We need the fixed half of the magnet for a 40 A contactor. A coil of 3,100 turns at 230 V, 50 Hz pulls an armature 6 mm onto it, against springs that reach 34 N. It must not chatter when closed, nor hold the armature once the coil is off.

Depths are below the plane where the poles meet; distances from the magnet's middle.

- Armature: three level legs, 18 mm deep. The centre leg is 14 mm wide; the outer ones run from 17.5 to 26 mm.
- Bobbin: bore 14.4 x 18.4 mm. Its underside, at 11.7 mm, holds the core down, and two small screws carry that force.
- Rubber pad: 63.6 x 17.5 x 3 mm, on a floor at 22.6 mm, squeezed 0.6 mm.
- Two copper shading rings: 1.5 mm square section, eye 4.8 x 18.2 mm, staked on.
- Base ribs: 18.4 mm apart.

We make 100,000 a year.

Alternating flux would drive eddy currents through solid steel, so the core is a stack of stamped 0.5 mm electrical steel sheets, 18 mm deep, riveted and ground at the poles. The 14 x 18 mm centre leg carries 230 / (4.44 x 50 x 3,100 x 0.000252) = 1.33 T. The yoke is 7.5 mm high and carries half that flux each way.

The outer poles meet the armature. The centre leg stops 0.2 mm short, and this gap keeps remanence from holding the armature.

Each ring lies in a 1.7 mm slot and on an outside ledge, round 4.6 mm of the pole. That shades about two thirds of the face, so the pull never falls to zero. The pole is undercut 0.3 mm on both sides, for the staked copper to spread under.

Two heels, each 2.5 mm wide, press on the pad. A flat yoke would load about ten times the area and strain the screws.

The part in FreeCAD (millimetres):

```python
"""Core. z points up, and the poles meet at z = 30: a depth in the brief is 30 - z."""

import FreeCAD as App
import Part
from FreeCAD import Vector

ENDS = (1, -1)
BASE_FLOOR = 7.4
STACK, LEG, POLE_X, YOKE, REMANENCE_GAP = 18, 14, (17.5, 26), 7.5, 0.2  # the gap stays open at the centre leg
CORE_Z = 10.8
POLE_Z = 30
PAD_T, PAD_SQUEEZE, HEEL_X = 3, 0.6, (13, 15.5)  # the core stands on two heels, so that the pad presses it up with about 70 N
RIVET_D = 2
RIVETS_CORE = [(3, 13.8), (22.8, 14)]
RING_T, RING_X, RING_Z, RING_PLAY, DOVETAIL = 1.5, 21.4, 28, 0.1, 0.3  # shading rings, staked round two thirds of each outer pole


def both_x(half):
    return half + [(-x, z) for x, z in reversed(half)]


def e_stack(back, face, centre, corner, rivets):
    """An E of laminations, from the back of its yoke to its pole faces."""
    inside = back + YOKE
    heel = BASE_FLOOR + PAD_T - PAD_SQUEEZE
    top = RING_Z + RING_T
    half = [
        (HEEL_X[0], back),
        (HEEL_X[0], heel),
        (HEEL_X[1], heel),
        (HEEL_X[1], back),
        (POLE_X[1] - corner, back),
        (POLE_X[1], back + corner),
        # the ring lies in a slot and on a ledge, round a dovetail
        (POLE_X[1], RING_Z - 3),
        (POLE_X[1] + RING_T, RING_Z - 1.5),
        (POLE_X[1] + RING_T, RING_Z),
        (POLE_X[1] - DOVETAIL, RING_Z),
        (POLE_X[1], top),
        (POLE_X[1], face),
        (RING_X, face),
        (RING_X, top),
        (RING_X + DOVETAIL, RING_Z),
        (RING_X - RING_T - 2 * RING_PLAY, RING_Z),
        (RING_X - RING_T - 2 * RING_PLAY, face),
        (POLE_X[0], face),
        (POLE_X[0], inside),
        (LEG / 2, inside),
        (LEG / 2, centre),
    ]
    points = [Vector(x, -STACK / 2, z) for x, z in both_x(half)]
    outline = Part.Face(Part.makePolygon(points + points[:1]))
    holes = [
        Part.makeCylinder(RIVET_D / 2 + 0.05, 2 * STACK, Vector(s * x, -STACK, z), Vector(0, 1, 0))
        for x, z in rivets
        for s in ENDS
    ]
    return outline.extrude(Vector(0, STACK, 0)).cut(holes)


stock = 0

core = e_stack(CORE_Z, POLE_Z + stock, POLE_Z - REMANENCE_GAP + stock, 1.5, RIVETS_CORE)

result = core
Part.show(result)
```
